- Covers the forward warning lamp in a robot's shoulder ring and colours its light blue.
- Datum: the ring's axis, at the window's mid-height.
- Around the window the ring's outside is 171 mm from the axis and slopes outward going down, about 26° from the axis. Below the datum it steepens gently, with a 120 mm radius. At the front it ends 11.8 mm below the datum, on a rubber seal that the lens must not touch.
- Ring wall: 3 mm. Window: 90 mm wide, 13 mm high, 4.5 mm corners, cut straight towards the axis.
- LEDs sit well behind the wall and need no room in the window.
- Rain must stay out (IP54). Sun, cleaning, and now and then a hand leaning with 130 N.
- 150 a year.

The lens follows a doubly curved wall, and 150 small pieces a year don't repay a mould. I print it in blue-tinted resin and clear-coat it against sunlight.

It is a cap with a plug. The cap is 100 x 22 mm and 1.5 mm thick, and copies the ring's surface 0.12 mm above it, the room for the adhesive. It laps the window by 5 mm at the ends and 4.5 mm above and below. That lap is the rain seal, and it also takes a leaning hand onto the ring, so the bond isn't pulled.

The plug is 0.4 mm smaller than the window on every side and reaches 2 mm into the 3 mm wall. It centres the lens while the adhesive sets, so no jig is needed, and it doesn't stand out behind the wall.

CAD program (CadQuery, mm):

```python
"""Front lens. The origin is on the ring's axis, at the window's mid-height; y runs up that axis, and z out through the window."""

import math
import cadquery as cq

WALL = 3
BOND = 0.12
RING_PROFILE = [(0, 6), (136, 6, 60), (164, 1, 8), (176, -24, 120), (189, -78)]
LENS_T = 1.5
height, wide, high = -14, 100, 22  # height, width, depth of the band covered


def beside(points, gap):
    """An open line of corners, moved to its left by gap; radii follow."""
    ways = [(cq.Vector(*b[:2]) - cq.Vector(*a[:2])).normalized() for a, b in zip(points, points[1:])]
    out = []
    for p, a, b in zip(points, ways[:1] + ways, ways + ways[-1:]):
        moved = cq.Vector(*p[:2]) + cq.Vector(-a.y - b.y, a.x + b.x) * (gap / (1 + a.dot(b)))
        out.append((moved.x, moved.y, *[r - gap * math.copysign(1, a.cross(b).z) for r in p[2:]]))
    return out


def ring_skin(inset=0):
    """The shoulder ring, solid, about the y axis."""
    line = beside(RING_PROFILE, -inset)
    corners = [cq.Vector(*p[:2]) for p in line]
    profile = cq.Workplane("XY").moveTo(corners[0].x, corners[0].y)
    for before, p, after, (_, _, radius) in zip(corners, corners[1:], corners[2:], line[1:-1]):
        back, on = (before - p).normalized(), (after - p).normalized()
        half = back.getAngle(on) / 2
        start = p + back * (radius / math.tan(half))
        mid = p + (back + on).normalized() * (radius / math.sin(half) - radius)
        end = p + on * (radius / math.tan(half))
        profile = profile.lineTo(start.x, start.y).threePointArc((mid.x, mid.y), (end.x, end.y))
    return (
        profile.lineTo(corners[-1].x, corners[-1].y)
        .lineTo(0, corners[-1].y)
        .close()
        .revolve(360, (0, 0), (0, 1))
        .translate((0, -height, 0))
    )


def slab(x, y, radius):
    """A block with rounded corners, reaching out through the ring's wall."""
    return cq.Workplane("XY", origin=(0, 0, 140)).rect(x, y).extrude(80).edges("|Z").fillet(radius)


def lens_window(gap=0):
    """The opening behind the lens."""
    return wide - 10 - 2 * gap, high - 9 - 2 * gap, 4.5 - gap


plug = slab(*lens_window(0.4)).intersect(ring_skin(-LENS_T / 2)).cut(ring_skin(WALL - 1))
cap = slab(wide, high, 1.5).intersect(ring_skin(-BOND - LENS_T)).cut(ring_skin(-BOND))

result = cap.union(plug)
```
